On top of a kite's fin sits a housing for the tailplane's pivot and its drive. Four a year are built.

Datum: the fin's flat top; heights run up from it.

- The fin's tube, 24 mm in diameter, rises 70 mm into the housing and is bonded.
- The tailplane turns on a 17 mm cross shaft, 80 mm up and 90 mm ahead of the tube. Its two bearings are 26 mm outside and 5 wide.
- The tailplane's halves begin 67 mm either side of the middle.
- A servo of 70 × 30 × 85 mm lies across below the shaft, its axis 47.25 mm under the shaft's. Its output face stands 39 mm right of the middle. It has four M4 threads underneath, 56 mm apart fore and aft and 60 mm apart along the shaft, the nearer pair 12.5 mm from that face. Its pinion meshes about 3 mm deep with a gear on the shaft.
- Lift on the shaft: 620 N. Drive torque: 19 N m, 38 N m at its peak.
- The servo must come out upward. Its lead comes up through the fin, 40 mm ahead of the tube.
- Rain, also while the kite is parked nose up; low weight.

The lift acts 90 mm ahead of the tube, so it tries to tip the housing with 620 N × 0.09 m = 56 N m. The drive's torque reacts on the housing through the servo and can add its peak of 38 N m, which makes 94 N m. Any give also parts the gears. Stiffness between bearings, servo and tube comes first.

A PA12 print joins all three in one piece. The cheeks are 10 mm thick and hold the bearings in bonded seats at their outer faces, 132 mm apart. The floor is 12 mm. Left to carry the whole moment, it would see 94 N m / (112 × 12² / 6 mm³) = 35 MPa, against about 48 for the material. The end walls are only 2.5 mm.

A closed boss of 32 mm takes the tube. Four posts set the servo's height, with its screws sunk in from below. The top is open over 90 × 112 mm, so the servo lifts out once the shaft is drawn; four pilot holes take a cover's screws. Creep of the nylon under the gear's load is to be tested.

While the kite is parked nose up, the rear wall lies lowest. Undrained, rain that seeps in could stand about 60 mm deep on it before it reaches the lead's hole. Two 5 mm holes let it out through that wall, 25 mm up, just above the rounded edge, and 40 mm either side of the middle.

CAD program (FreeCAD, mm):

```python
"""Tail pod, in the kite's coordinates: x to the right, y forward, z up. The fin's flat top lies at z = 780, the axis of its tube at x = 0, y = -2230."""

import math

import FreeCAD as App
import Part
from FreeCAD import Vector

BOND = 0.2
CLEAR = {3: 3.4, 4: 4.5, 5: 5.5, 6: 6.6, 8: 9, 10: 11, 12: 13.5, 16: 17.5, 20: 22, 24: 26}  # screw clearance holes
PILOT = 2.3  # for a 2.9 tapping screw


def grid(dx, dy, x=0, y=0):
    """Four points on a rectangle about x, y."""
    return [(x + i * dx / 2, y + j * dy / 2) for i in (-1, 1) for j in (-1, 1)]


SERVO = (70, 30, 85)
SERVO_BOLTS = grid(56, 60, 0, -42.5)
FIN_Z = (-318, 15, 290, 600, 780)
FIN_SPAR_D = 24
FIN_SPAR_Y = -2230
FIN_WAY_Y = -2190
TAIL_Y = -2140
TAIL_Z = 860
TAIL_POD_HALF = 66
TAIL_CHEEK_T = 10
TAIL_POD_Y = (-2260, -2060)
TAIL_POD_TOP = 905
TAIL_MODULE = 1.5
TAIL_PINION_TEETH = 18
TAIL_GEAR_TEETH = 45
TAIL_SERVO_X = 39
TAIL_FLOOR_T = 12  # the pod's floor carries the tailplane's lift to the fin, and holds the servo's pinion in mesh
TAIL_SERVO_Z = TAIL_Z - TAIL_MODULE * (TAIL_PINION_TEETH + TAIL_GEAR_TEETH) / 2
TAIL_COVER_BOLTS = grid(2 * TAIL_POD_HALF - TAIL_CHEEK_T, 60, 0, -2150)
X = Vector(1, 0, 0)
Y = Vector(0, 1, 0)
Z = Vector(0, 0, 1)


def outline(points, x):
    """A face at x through the corners (y, z, radius) of a rectangle, all rounded."""
    corners = [Vector(x, y, z) for y, z, radius in points]
    arcs = []
    for i, (y, z, radius) in enumerate(points):
        p = corners[i]
        a = (corners[i - 1] - p).normalize() * radius
        b = (corners[(i + 1) % len(corners)] - p).normalize() * radius
        arcs.append((p + a, p + (a + b) * (1 - math.sqrt(0.5)), p + b))
    edges = []
    for i, arc in enumerate(arcs):
        edges.append(Part.Arc(*arc).toShape())
        edges.append(Part.LineSegment(arc[2], arcs[(i + 1) % len(arcs)][0]).toShape())
    return Part.Face(Part.Wire(edges))


def slab(x0, x1, y0, y1, z0, z1):
    return Part.makeBox(x1 - x0, y1 - y0, z1 - z0, Vector(x0, y0, z0))


def rod(d, length, *starts, along=Z):
    """Cylinders from the given points."""
    return [Part.makeCylinder(d / 2, length, Vector(*s), along) for s in starts]


FIN_SPAR_Z = (FIN_Z[1] - 60, TAIL_Z - 10)


def tail_pod_side(half, grow=0):
    """The pod's side view, extruded from x = -half to half."""
    (y0, y1), z0, z1 = TAIL_POD_Y, FIN_Z[-1], TAIL_POD_TOP
    face = outline([(y0 - grow, z0 - grow, 20 + grow), (y1 + grow, z0 - grow, 30 + grow), (y1 + grow, z1 + grow, 40 + grow), (y0 - grow, z1 + grow, 20 + grow)], -half)
    return face.extrude(X * (2 * half))


inner, floor = TAIL_POD_HALF - TAIL_CHEEK_T, FIN_Z[-1]
screws = [(TAIL_SERVO_X + z, TAIL_Y + y, floor) for y, z in SERVO_BOLTS]

part = tail_pod_side(TAIL_POD_HALF)
cavity = tail_pod_side(inner, -2.5).common(slab(-TAIL_POD_HALF, TAIL_POD_HALF, *TAIL_POD_Y, floor + TAIL_FLOOR_T, TAIL_POD_TOP))
part = part.cut(cavity)
part = part.cut(slab(-inner, inner, -2190, -2100, TAIL_Z, TAIL_POD_TOP))
part = part.fuse(rod(14, TAIL_SERVO_Z - SERVO[1] / 2 - floor, *screws)).removeSplitter()
part = part.fuse(rod(FIN_SPAR_D + 8, FIN_SPAR_Z[1] + 3 - floor, (0, FIN_SPAR_Y, floor))).removeSplitter()
part = part.cut(rod(FIN_SPAR_D + 2 * BOND, FIN_SPAR_Z[1] - floor, (0, FIN_SPAR_Y, floor)))
part = part.cut(rod(CLEAR[4], 30, *screws))
part = part.cut(rod(8, TAIL_SERVO_Z - SERVO[1] / 2 - floor - 6, *screws))
part = part.cut(rod(16, TAIL_FLOOR_T, (0, FIN_WAY_Y, floor)))
part = part.cut(rod(5, 3, *[(x, TAIL_POD_Y[0], floor + 25) for x in (-40, 40)], along=Y))  # drains: the rear wall lies lowest while the kite is parked nose up
part = part.cut(rod(22, 2 * TAIL_POD_HALF, (-TAIL_POD_HALF, TAIL_Y, TAIL_Z), along=X))
for side in (-1, 1):
    part = part.cut(rod(26.1, 5, (side * TAIL_POD_HALF, TAIL_Y, TAIL_Z), along=X * -side))  # for a 6803 bearing
part = part.cut(rod(PILOT, 10, *[(x, y, TAIL_POD_TOP) for x, y in TAIL_COVER_BOLTS], along=Z * -1))

result = part.removeSplitter()
Part.show(result)
```
